A floor-sensor board and its housing hang below a robot's chassis plate on two of these, 21 mm apart across the robot. Heights are from the floor.

- Top: the plate's underside is at 37.5 mm. An M2.5 stud sticks 6.5 mm down from it, and its first 1 mm is a plain neck.
- Bottom: the board's top face is at 7.6 mm. The board and the housing's floor are 6.1 mm thick together, but 3.1 mm under the screw's head, which sits in a recess 3 mm deep. Their 2.7 mm holes are in line.
- The housing is 50 mm wide, centred between the two, and reaches down to 1.5 mm. It takes a 20 N knock from the front, anywhere on its width.
- The end must not short tracks on the board.
- Board and housing come off from below for cleaning.
- Ten pieces a year, for dry halls.

The gap is 37.5 - 7.6 = 29.9 mm, and that is the length. I turn it from 6 mm acetal rod, because a metal end could bridge tracks on the board.

The knock is the case to check. At the housing's corner it puts 10 + 20 × 25 / 21 = 34 N on one spacer, 36 mm below the plate. The top section, 6 mm outside and 2.7 mm inside, then sees about 60 MPa, close to where acetal yields, so this needs a test. A central knock gives only 18 MPa.

Both ends have an M2.5 thread 8 mm deep. The upper one screws onto the plate's stud, and its first millimetre is opened to 2.7 mm for the plain neck. Without that, the end would stop short of the plate and the spacer would stand on the stud alone. It keeps 5.5 mm of thread. The lower end takes a screw from below. Small chamfers of 0.3 mm finish the rims.

The part in CadQuery (millimetres):

```python
"""Sensor spacer, upright: z = 0 is its lower end, on the board, 7.6 mm above the floor."""

import math
import cadquery as cq

PITCH = {2: 0.4, 2.5: 0.45, 3: 0.5}
CLEAR = {2: 2.2, 2.5: 2.7, 3: 3.2}
DRILL_POINT = 118
TAP_RUNOUT = 2  # pitches of core hole under a blind thread
EDGE = 0.3  # edge break and lead-in
PLATE_Z = 37.5
SHROUD_Z = 1.5
SHROUD_FLOOR = 4.5
NECK_RELIEF = 1  # clears the plain neck of the stud that a spacer screws onto
BOARD_T = 1.6
POST_D = 6
POST_THREAD = 8
SENSOR_Z = SHROUD_Z + SHROUD_FLOOR
SENSOR_SPACER = (POST_D, PLATE_Z - SENSOR_Z - BOARD_T, 2.5, 2.5)


def turned(profile):
    """The half section, as (radius, z) corners, revolved about z."""
    return cq.Workplane("XZ").polyline(profile).close().revolve(360, (0, 0, 0), (0, 1, 0))


def point_length(d):
    return d / 2 / math.tan(math.radians(DRILL_POINT / 2))


def tapped_hole(thread, depth, mouth, way):
    """Blind tapped hole on the axis, from z = mouth in the direction way."""
    core, drilled = thread - PITCH[thread], depth + TAP_RUNOUT * PITCH[thread]
    steps = [(0, 0), (thread / 2, 0), (thread / 2, depth), (core / 2, depth), (core / 2, drilled), (0, drilled + point_length(core))]
    return turned([(r, mouth + way * z) for r, z in steps])


def post(d, length, foot_thread, top_thread):
    return (
        cq.Workplane("XY")
        .circle(d / 2)
        .extrude(length)
        .edges("%CIRCLE")
        .chamfer(EDGE)
        .cut(tapped_hole(foot_thread, POST_THREAD, 0, 1))
        .cut(tapped_hole(top_thread, POST_THREAD, length, -1))
    )


result = post(*SENSOR_SPACER).faces(">Z").workplane().hole(CLEAR[2.5], NECK_RELIEF)
```
